- A target on a grinder's table: while it passes an inductive sensor, the control knows that the wheel is at the dressing diamond.
- The signal should last for about 40 mm of table travel: the 30 mm wheel and 5 mm at each end.
- It sits on an arm with a flat front face, which is the datum. Along the arm runs a groove 10 mm wide and 3 mm deep, with M6 threads in its floor every 20 mm.
- The setter must be able to put it anywhere between the first and the last thread, to suit the length of the quill.
- The M12 sensor detects steel within 2 mm. Its face stands 15.5 mm in front of the arm, and its centre 4 mm below the groove's centreline.
- Two more sensors, which it must not trip, begin 27 mm above that line. Screw heads lie 16 mm below it.
- No contact force; oil and coolant splash; up to 6 m/min.
- Yearly need: 20.

This is a block whose length sets the signal and whose depth sets the sensing gap. It is 40 mm long, and 14 mm deep from the arm's face, which leaves 1.5 mm to a sensor that reaches 2 mm.

The threads are 20 mm apart, so the screw slot lets the dog move 10 mm either way. Neighbouring positions then meet, and every place between the end threads can be set. A tongue 9.9 mm wide and 2.5 mm high keeps the dog level in the groove while it is shifted, and clears the groove's floor by 0.5 mm.

The slot is stepped, so that the M6 head lies 1 mm below the front face and can't touch the sensor. The price is a recess 11 mm high and 31 mm long in that face. A sensor 4 mm below the groove's centreline looks into it, and has solid steel before only the lowest 4.5 mm of its 12 mm. The range of 2 mm holds for a flat target as large as the sensor's face, so from there one unbroken signal of 40 mm can't be relied on. The block's top therefore stands 20 mm above the centreline, 8 mm over the arm, which makes it 32 mm high, and the switch plate's designer is asked to raise the sensor by 16 mm, to 12 mm above the centreline; the dog isn't made until that is agreed. Solid steel above the recess then covers the sensor's whole face, and ends 7 mm below the two upper sensors. Reliable switching along the whole dog is still to be tested. So is the table's end dog, whose land passes 4 mm above the raised sensor and mustn't trip it.

C45, milled and blackened: an inductive sensor detects steel at its full range, and the shape needs only plain cutters.

The part in CadQuery (millimetres):

```python
"""Dress dog."""

import cadquery as cq

CLEARANCE = {3: 3.4, 4: 4.5, 5: 5.5, 6: 6.6, 8: 9, 10: 11, 12: 13.5}
COUNTERBORE = {3: 6.5, 4: 8, 5: 10, 6: 11, 8: 15, 10: 18, 12: 20}

T_SLOT = (10, 10, 16, 18)
DOG_LAND = 33
DOG_ARM_SIZE = ((-12, 127), (-19, -5), (-16, 8))
DOG_PITCH, DOG_TONGUE, DRESS_PASS = 20, 3, 40
DRESS_RISE = 8  # the block's top over the arm's: the sensor, once raised, faces solid steel above the screw's recess

front, seat, d = -DOG_LAND - DOG_ARM_SIZE[1][0], -7, 6
body = (
    cq.Workplane("XZ")
    .center(0, DRESS_RISE / 2)
    .rect(DRESS_PASS, DOG_ARM_SIZE[2][1] + DRESS_RISE - DOG_ARM_SIZE[2][0])
    .extrude(-front)
)
tongue = cq.Workplane("XZ").rect(DRESS_PASS, T_SLOT[0] - 0.1).extrude(-(DOG_TONGUE - 0.5))
body = body.union(tongue)
for wide, to in ((COUNTERBORE[d], seat), (CLEARANCE[d], DOG_TONGUE)):
    slot = cq.Workplane("XZ", origin=(0, to, 0)).slot2D(DOG_PITCH + wide, wide).extrude(to - front)
    body = body.cut(slot)

result = body
```
